A robot's forearm turns in one crossed roller bearing whose split outer ring has to be clamped into an aluminium housing. From the housing's front face, the 130 mm ring stands 2.5 mm proud. The housing is 149 mm in diameter there, and threads can go into the wall round the bearing. The same part carries a 115 × 127 × 7 mm lip seal, which runs on a 115 mm rotating collar. The forearm's own 150 mm collar turns 16.5 mm ahead of the face. The forearm tilts the bearing with about 1,250 N m at peak drive torque, when the clamp mustn't lift, and about 2,900 N m in a crash stop, when it must hold. Welding dust and spatter surround it, and 3,000 are needed a year.

The screws decide this ring. Twelve M4 on a 138 mm circle see 4M/(nD) = 3.0 kN at 1,250 N m, below a least preload of about 3.6 kN; eight would see 4.5 kN and lift. In a crash stop the worst one sees 7.0 kN, under the 8.5 kN proof load of class 12.9.

A lip of 119 mm bore presses on the bearing ring. The ring is 14.5 mm long and stands 0.5 mm off the housing, so the whole clamping force goes into the split ring, whatever its width tolerance. Liquid sealant closes this gap at assembly, or grease would leave and dust enter past the bearing ring. A 130.04 mm bore, 2 mm deep, centres it on the bearing.

In front, a 127 mm bore holds the seal, and 1.5 mm is left to the turning collar. The heads are sunk 4.5 mm so that they clear it too. It is turned from C45 tube, drilled and painted, with a small dot on its side as the roll axis's zero mark.

CAD program (OpenSCAD, mm):

```openscad
// Roll retainer. Its axis is z, its front points to -z, and the housing's front face lies at z = -287.5.

$fn = 96;

LEAD = 0.5;
SLIP = 0.04;
CLEAR = 4.5;
COUNTERBORE = 7.5;

BARREL_FRONT = -287.5;
ROLL_SHOULDER = -274;
ROLL_BEARING = [90, 130, 16];
ROLL_OUTER_SEAL = [115, 127, 7];
RETAINER_CIRCLE = 138;
RETAINER_SCREWS = 12;
NECK_REAR = -304;
NECK_COLLAR_D = 150;
ROLL_BEARING_X = ROLL_SHOULDER - ROLL_BEARING[2];
OUTER_SHOULDER = 119;
RETAINER_GAP = 0.5;  // to the housing: the retainer clamps the bearing's split outer ring alone, however narrow that comes
RETAINER_START = NECK_REAR + 1.5;
RETAINER_END = BARREL_FRONT - RETAINER_GAP;
HEAD_DEPTH = 4.5;
RETAINER_HEAD = RETAINER_START + HEAD_DEPTH;

eps = 1;

module sunk(d, depth) {
    translate([0, 0, -depth])
        cylinder(d = d, h = depth + eps);
}

module drilled(d, depth) {
    r = d / 2;
    rotate_extrude()
        polygon([[0, eps], [r, eps], [r, -depth], [0, -depth - r * tan(20)]]);
}

// Radius and height along the outside and the bore, with their edges chamfered.
module half_section() {
    outside = NECK_COLLAR_D / 2;
    seal = ROLL_OUTER_SEAL[1] / 2;
    shoulder = OUTER_SHOULDER / 2;
    bearing = (ROLL_BEARING[1] + SLIP) / 2;
    seal_end = ROLL_BEARING_X - 3;

    polygon([
        // outside
        [outside - LEAD, RETAINER_START],
        [outside, RETAINER_START + LEAD],
        [outside, RETAINER_END - LEAD],
        [outside - LEAD, RETAINER_END],
        // bearing seat
        [bearing + LEAD, RETAINER_END],
        [bearing, RETAINER_END - LEAD],
        [bearing, ROLL_BEARING_X],
        // shoulder
        [shoulder + LEAD, ROLL_BEARING_X],
        [shoulder, ROLL_BEARING_X - LEAD],
        [shoulder, seal_end + LEAD],
        [shoulder + LEAD, seal_end],
        // seal seat
        [seal, seal_end],
        [seal, RETAINER_START + LEAD],
        [seal + LEAD, RETAINER_START]
    ]);
}

difference() {
    rotate_extrude($fn = 360)
        half_section();

    for (k = [0 : RETAINER_SCREWS - 1])
        rotate([0, 0, 15 + k * 360 / RETAINER_SCREWS])
            translate([RETAINER_CIRCLE / 2, 0, 0]) {
                // screw heads
                translate([0, 0, RETAINER_START])
                    rotate([180, 0, 0])
                        sunk(COUNTERBORE, HEAD_DEPTH);
                // screws
                translate([0, 0, RETAINER_HEAD])
                    rotate([180, 0, 0])
                        drilled(CLEAR, 11);
            }

    // One of two dots that stand in line at an axis's zero: they give the motor's turn, and its encoder the rest.
    translate([0, NECK_COLLAR_D / 2, RETAINER_START + 4])
        rotate([-90, 0, 0])
            drilled(2, 1.5);
}
```
